Under a vacuum chamber, a lead screw raises a specimen stage by 70 mm. This part links the screw's nut to the stage's ram. Sizes in mm from the screw's axis, with z 0 at the ram's foot.

- Thrust: up to 160 N.
- Ram: 20 across, standing at (0, −32), with an M6 thread in its foot. A 3 mm pin at (6.5, −32) sticks 3 out of it and must keep it from turning.
- Nut: body 10.2 across, reaching down; flange 22 across on top, with four M3 screws on radius 8, at 45°.
- Two fixed 9.6 rods at (±34, 0) stop rotation, through bushes 14 across and 10 long.
- At the top of travel, it stops against a 28 collar round the ram, beside a 14.5 plug at (55, 3).
- A sensor at (22, −30) looks up from z −16 at the lowest point, and needs steel 0.5 away.
- Dry air; 300 a year.

Screw and ram are 32 mm apart, so 160 N bends the plate with 5.1 N m. Across the ram's screw hole, about 54 mm of metal 12 mm thick sees about 4 MPa. Strength doesn't set the thickness; the 10 mm bushes do, with 1 mm to spare at each end.

I mill it from 6061-T6, with bush seats, nut bore and ram holes from the same side, so that their distances hold. The seats are 13.98 mm for a press fit.

The outline narrows toward the ram and is 92 mm at its widest, which leaves 5 mm of metal outside each bush and still clears the plug by 1.7 mm.

The ram's M6 screw comes from below, its head sunk so that 5.5 mm of metal is clamped. A 3.4 mm hole takes the pin. The sensor can't rely on aluminium, so an M5 thread at its place takes a steel bolt, whose 3.5 mm head closes the gap to 0.5.

CAD program (build123d, mm):

```python
"""Lift carriage."""

from math import cos, radians, sin
from build123d import *

X, Y, Z = Vector(1, 0, 0), Vector(0, 1, 0), Vector(0, 0, 1)
CUT = Mode.SUBTRACT
CLEAR = {2: 2.4, 3: 3.4, 4: 4.5, 5: 5.5, 6: 6.6, 8: 9}  # clearance holes
SUNK = {2: 4.5, 3: 6, 4: 8, 5: 10, 6: 11}  # counterbores
PRESS = 0.02  # seats for pins and bushes are reamed so much under


def polar(r, angle):
    return r * cos(radians(angle)), r * sin(radians(angle))


def ring_of(r, count, start=0):
    return [polar(r, start + 360 * k / count) for k in range(count)]


STAGE_Y = 70
CARRIAGE_T = 12
LEAD_Y = 102
ROD_X = 34
HOME_AT = (22, -30)
NUT_HOLES = ring_of(8, 4, 45)
CARRIAGE_BUSH = (14, 10, 10)
CARRIAGE_GRIP = 5.5
CARRIAGE_LEAD_IN = 0.3
NUT_BORE = 10.4
CARRIAGE_EDGE = [(30, STAGE_Y - LEAD_Y - 12), (ROD_X + 12, -8), (ROD_X + 12, 14)]
LIFT_CORNER = 6
HOME_BOLT, RAM_PIN, RAM_PIN_X, RAM_PIN_IN = (5, 8, 8, 3.5), (3, 8), 6.5, 5  # a steel head for the home sensor to see; the pin keeps the ram from turning


def rod(d, z0, z1, places=((0, 0),), mode=Mode.ADD):
    with Locations(*[(x, y, (z0 + z1) / 2) for x, y in places]):
        Cylinder(d / 2, abs(z1 - z0), mode=mode)


def bore(d, z0, z1, places=((0, 0),)):
    rod(d, z0, z1, places, CUT)


def lead_in(part, size, *rims):
    """Chamfers the round edges of these (diameter, z)."""
    circles = part.edges().filter_by(GeomType.CIRCLE)
    chamfer([e for e in circles if any(abs(2 * e.radius - d) + abs(e.arc_center.Z - z) < 0.001 for d, z in rims)], size)


def outline(points, r=0):
    with BuildSketch() as sketch:
        with BuildLine():
            Polyline(*points, close=True)
        make_face()
        if r:
            fillet(sketch.vertices(), r)
    return sketch.sketch


def both_halves(right, r):
    """An outline that is the same to the left as to the right."""
    return outline(right + [(-u, v) for u, v in right[::-1]], r)


def slab(sketch, axis, a, b, mode=Mode.ADD):
    """Extrudes a sketch from a to b along X (drawn in y, z), Y (in x, z) or Z (in x, y)."""
    plane = Plane.YZ.offset(a) if axis == X else Plane.XZ.offset(-a) if axis == Y else Plane.XY.offset(a)
    extrude(plane * sketch, abs(b - a), dir=axis * (1 if b > a else -1), mode=mode)


ram, seat = (0, STAGE_Y - LEAD_Y), CARRIAGE_BUSH[0] - PRESS
with BuildPart() as part:
    slab(both_halves(CARRIAGE_EDGE, LIFT_CORNER), Z, -CARRIAGE_T, 0)
    bore(seat, -CARRIAGE_T, 0, ring_of(ROD_X, 2))
    lead_in(part, CARRIAGE_LEAD_IN, (seat, 0))
    bore(NUT_BORE, -CARRIAGE_T, 0)
    bore(3, -CARRIAGE_T, 0, NUT_HOLES)
    bore(CLEAR[6], -CARRIAGE_T, 0, [ram])
    bore(SUNK[6], -CARRIAGE_T, -CARRIAGE_GRIP, [ram])
    bore(CLEAR[RAM_PIN[0]], RAM_PIN_IN - RAM_PIN[1] - 0.5, 0, [(RAM_PIN_X, ram[1])])
    bore(HOME_BOLT[0], -CARRIAGE_T, 0, [HOME_AT])

result = part.part
```
